A laser housing is aimed by moving a tongue at its end, 12 mm wide and 7 mm thick. Two M6 x 0.5 fine screws push it, one down on its top and one sideways from the far side. Design the piece that holds both screws over a fixed base. Datum: base surface, under the tongue's middle, x along the tongue. The tongue's underside is at z 3. It moves up to 1.5 mm either way in y and z. A coil spring, 5 mm across and 16 mm long, must push the tongue's near side back against the side screw with 25 N; the downward screw works against 30 N. M3 screws come up through the base at x ±7, y ±18. Stay within x ±15 and below z 25, where a fibre passes. Clean room; 20 a year.

I straddle the tongue with a small arch, 26 x 52 x 20 mm, milled from 6061-T6. Its window is 20 mm wide and 13 mm high. That leaves 4 mm beside the tongue and 3 mm above it, against 1.5 mm of travel.

The downward screw has 7 mm of thread in the roof, 14 turns at 0.5 mm pitch. The side screw has 16 mm in the far leg. For 30 N that is plenty in aluminium, and long threads guide a fine screw well.

The spring sits opposite the side screw, on the same axis at z 6.5, mid-thickness of the tongue, so the pair does not twist it. One 5.3 mm bore, drilled from the far side, runs through the far leg and 12 mm into the near one. It leaves 4 mm of metal behind the spring, and the far leg is then opened for M6. Four blind M3 holes, 8 mm deep, take the screws from below.

CAD program (CadQuery, mm):

```python
"""Bridge."""

import cadquery as cq

AIM_GAP = 3
AIM_T = 7
TONGUE_W, BRIDGE_L, BRIDGE_W, BRIDGE_H, WINDOW_W, WINDOW_H = 12, 26, 52, 20, 20, 13
FINE_M = 6
SWING_HOLE = (0, BRIDGE_W / 2, AIM_GAP + AIM_T / 2)
SWING_SPRING = (5, 0.8, 16, 23, 14)


def swing_bore(d, depth):
    """A bore from the far side of the bridge towards the near one."""
    return cq.Workplane("XZ", origin=SWING_HOLE).circle(d / 2).extrude(depth)


window = cq.Workplane("XY").box(BRIDGE_L, WINDOW_W, WINDOW_H, centered=(True, True, False))
bridge_holes = cq.Workplane("XY").rarray(2 * 7, 2 * 18, 2, 2).circle(3 / 2).extrude(8)

bridge = (
    cq.Workplane("XY")
    .box(BRIDGE_L, BRIDGE_W, BRIDGE_H, centered=(True, True, False))
    .edges("|Z")
    .fillet(6)
    .cut(window)
    .faces(">Z")
    .workplane(origin=(0, 0, BRIDGE_H))
    .hole(FINE_M)
    .cut(swing_bore(FINE_M, BRIDGE_W / 2))
    .cut(swing_bore(SWING_SPRING[0] + 0.3, (BRIDGE_W + TONGUE_W) / 2 + SWING_SPRING[2]))
    .cut(bridge_holes)
)

result = bridge
```
